A track sprocket on a 25 mm shaft pulls sideways with up to 3 kN at 90 mm outside a robot's hull wall, and this part must take that load into the wall, centre the gearbox inside and keep out water and mud; 200 a year. From the wall's outer face, positive outward, the wall has a 63.5 mm hole and is 2.5 mm thick, a doubler behind it has a 62 mm bore and ends at -8.5 mm, and the gearbox begins there with a 62 mm recess 8 mm deep and four M8 threads on an 88 mm circle. The shaft has two bearings of 25 x 52 x 15 mm starting at -9 and 40, with a 34 mm spacer between their inner rings, and a 32 mm collar from 55 to 69 for a 32 x 52 x 7 seal; between 22 and 49 a road wheel can come within 45 mm of the axis.

With bearing centres 49 mm apart, the outer bearing carries 3,000 x 91.5 / 49 = 5.6 kN. The housing is a stout tube, 66 mm outside, which stays 12 mm clear of the road wheel. Just outside the flange it bends at about 5,600 x 37.5 / 21,600 = 10 MPa, so aluminium 6061 is ample.

A pilot 13 mm long passes the wall and doubler, 8.5 mm together, and enters the gearbox by 4.5 mm, so one turned diameter lines up doubler, shaft and gearbox. The flange is 104 mm across and 10 mm thick. Its four screws run on through the wall into the gearbox and clamp all three.

Bearings and seal are both 52 mm, so the outer bearing and the seal share one bore. The shoulder between the bearings is 33.9 mm against the 34 mm spacer, which leaves the outer rings 0.1 mm of float. A groove 1.55 mm deep in the flange squeezes a 2 mm O-ring on the wall, and a bonded washer under each screw's head seals the way along the screw. But the ring lies inside the screw circle, and alone it would let water creep under the rim into the four 9 mm holes and on through the wall. Only 3.5 mm of bare flange lies outside each hole, too little for a second groove 2.7 mm wide. So the flange's face is coated with neutral silicone sealant from the ring to the rim, all round each hole, and the screws are drawn up before it skins. A housing that has been taken off needs both faces cleaned and a fresh coat. The part is turned from both ends and anodised with its seats plugged.

The part in build123d (millimetres):

```python
"""Bearing housing. z = 0 is the hull's outside; the pilot passes the wall and centres the gearbox."""

import math
from build123d import *

EDGE = 0.5  # lead-in chamfer
BASE = (Align.CENTER, Align.CENTER, Align.MIN)
CLEAR = {3: 3.4, 4: 4.5, 5: 5.5, 6: 6.6, 8: 9, 10: 10.5}
BEARING_PRESS = 0.01
BEARING_FLOAT = 0.1


def polar(spot, length, angle):
    return (spot[0] + length * math.cos(math.radians(angle)), spot[1] + length * math.sin(math.radians(angle)))


GEARBOX_CIRCLE = 88
GEARBOX_SCREW = 8
SHAFT_BEARING = (25, 52, 15)
PILOT_D, PILOT_PLAY, PILOT_L, HOUSING_FLANGE, HOUSING_D, HOUSING_L, HOUSING_BORE, BEARING_AT = 62, 0.05, 13, (104, 10), 66, 64, 46, (-9, 40)
FLANGE_GROOVE = (33.7, 36.4)  # sealant on the face from here to the rim keeps water out of the screws' holes
GROOVE_FLOOR = 1.55


def half_section(*points):
    """A half section (radius, z), to revolve about z."""
    with BuildSketch(Plane.XZ) as section:
        Polygon(*points, align=None)
    return section.sketch


def circles(spots, d):
    with BuildSketch() as shape:
        with Locations(*spots):
            Circle(d / 2)
    return shape.sketch


def four(circle):
    return [polar((0, 0), circle / 2, 45 + 90 * k) for k in range(4)]


def rims(part, d, *heights):
    """The round edges of that diameter at those heights."""
    return [e for e in part.edges().filter_by(GeomType.CIRCLE) if abs(2 * e.radius - d) < 0.001 and any(abs(e.arc_center.Z - z) < 0.001 for z in heights)]


def ring(d, bore, length, edge=0.3):
    with BuildPart() as part:
        Cylinder(d / 2, length, align=BASE)
        Hole(bore / 2)
        if edge:
            chamfer(part.edges().filter_by(GeomType.CIRCLE), edge)
    return part.part


seat, inner, outer = (SHAFT_BEARING[1] - BEARING_PRESS) / 2, BEARING_AT[0] + SHAFT_BEARING[2] + BEARING_FLOAT, BEARING_AT[1]
pilot = (PILOT_D - PILOT_PLAY) / 2
with BuildPart() as part:
    revolve(half_section((seat, -PILOT_L), (pilot, -PILOT_L), (pilot, 0), (HOUSING_FLANGE[0] / 2, 0), (HOUSING_FLANGE[0] / 2, HOUSING_FLANGE[1]),
                         (HOUSING_D / 2, HOUSING_FLANGE[1]), (HOUSING_D / 2, HOUSING_L), (seat, HOUSING_L), (seat, outer), (HOUSING_BORE / 2, outer), (HOUSING_BORE / 2, inner), (seat, inner)))
    chamfer(rims(part, 2 * seat, -PILOT_L, HOUSING_L) + rims(part, 2 * pilot, -PILOT_L) + rims(part, HOUSING_D, HOUSING_L) + rims(part, *HOUSING_FLANGE), EDGE)
    extrude(circles(four(GEARBOX_CIRCLE), CLEAR[GEARBOX_SCREW]), HOUSING_FLANGE[1], mode=Mode.SUBTRACT)
    add(ring(2 * FLANGE_GROOVE[1], 2 * FLANGE_GROOVE[0], GROOVE_FLOOR, 0), mode=Mode.SUBTRACT)

result = part.part
```
